Two of these go under each wrapper, 300 a year. Each carries the inner end of a sliding bumper pin and the switch that watches it.

Take heights from the floor and sideways sizes from the pin's axis.
- Deck underside at 105 mm, with two 9 mm holes at 11 mm either side.
- Pin axis at 28 mm. The pin runs in a plastic bush, 18 mm outside and 27 mm long, with a flange of 25 x 3 mm on the side toward the bumper.
- A return spring presses on that flange with up to 47 N.
- Proximity switch M12 x 1, 42 mm long, parallel to the pin at 58 mm height.
- Motor cases leave 37 mm free on either side. Keep 12 mm off the floor.

When someone steps on the bumper, the pin's inner end pushes up with about 300 N, or 520 N if the step is on a corner. Expect dust and wet floors.

Everything sits on one vertical line, so a length of 40 x 20 mm bright bar does the job: S235, sawn to 90 mm, drilled, reamed and zinc plated. Its foot is 15 mm above the floor.

The bush's hole is reamed to 18 mm, 13 mm above the foot. That leaves only 4 mm of wall below, which is enough because a step pushes the pin's end upward, into the solid part and on into the deck. The screws see little of it.

The switch screws straight into an M12 x 1 thread 30 mm above the pin, so it needs no bracket, and a nut locks its depth. Fifteen millimetres of steel remain between the two holes. Two blind M8 threads in the top, 15 mm deep and 22 mm apart, meet the deck's holes and end well above the switch.

The model, in FreeCAD:

```python
"""Bumper hanger. Z = 0 is its foot, 15 mm above the floor."""

import FreeCAD as App
import Part
from FreeCAD import Vector

SIDES = (1, -1)
DOWN = Vector(0, 0, -1)
NOSE = Vector(0, -1, 0)
PITCH = {3: 0.5, 4: 0.7, 5: 0.8, 6: 1, 8: 1.25, 10: 1.5, 12: 1.75}
DECK_T = 12
DECK_TOP = 117
DECK_UNDER = DECK_TOP - DECK_T
SKIRT_Z = 15
HOOP_Z = 28
BUSH_D = 18
HANGER = (40, 20)
HANGER_SCREW = 11
SENSOR_RISE = 30


def tapped(size, points, along, depth, blind=False):
    """Tapped holes; a blind one is drilled three pitches deeper than its thread."""
    holes = plain(size, points, along, depth)
    if blind:
        pitch = PITCH[size]
        d = round(size - pitch + 0.01, 1)
        end = drilled_to(depth, pitch)
        for p in points:
            holes.append(Part.makeCylinder(d / 2, end, p, along))
            holes.append(Part.makeCone(d / 2, 0, 0.3 * d, p + along * end, along))
    return holes


def plain(d, points, along, depth):
    return [Part.makeCylinder(d / 2, depth, p, along) for p in points]


def drilled_to(depth, pitch):
    """Where a blind hole's drill point begins."""
    return depth + 3 * pitch


HANGER_H = DECK_UNDER - SKIRT_Z
HANGER_SENSOR_HOLES = tapped(12, [Vector(0, HANGER[1] / 2, HOOP_Z + SENSOR_RISE - SKIRT_Z)], NOSE, HANGER[1])
HANGER_HOLES = (HANGER_SENSOR_HOLES + plain(BUSH_D, [Vector(0, HANGER[1] / 2, HOOP_Z - SKIRT_Z)], NOSE, HANGER[1])
                + tapped(8, [Vector(s * HANGER_SCREW, 0, HANGER_H) for s in SIDES], DOWN, 15, blind=True))

hanger = Part.makeBox(HANGER[0], HANGER[1], HANGER_H, Vector(-HANGER[0] / 2, -HANGER[1] / 2, 0))
hanger = hanger.cut(HANGER_HOLES)

result = hanger
Part.show(result)
```
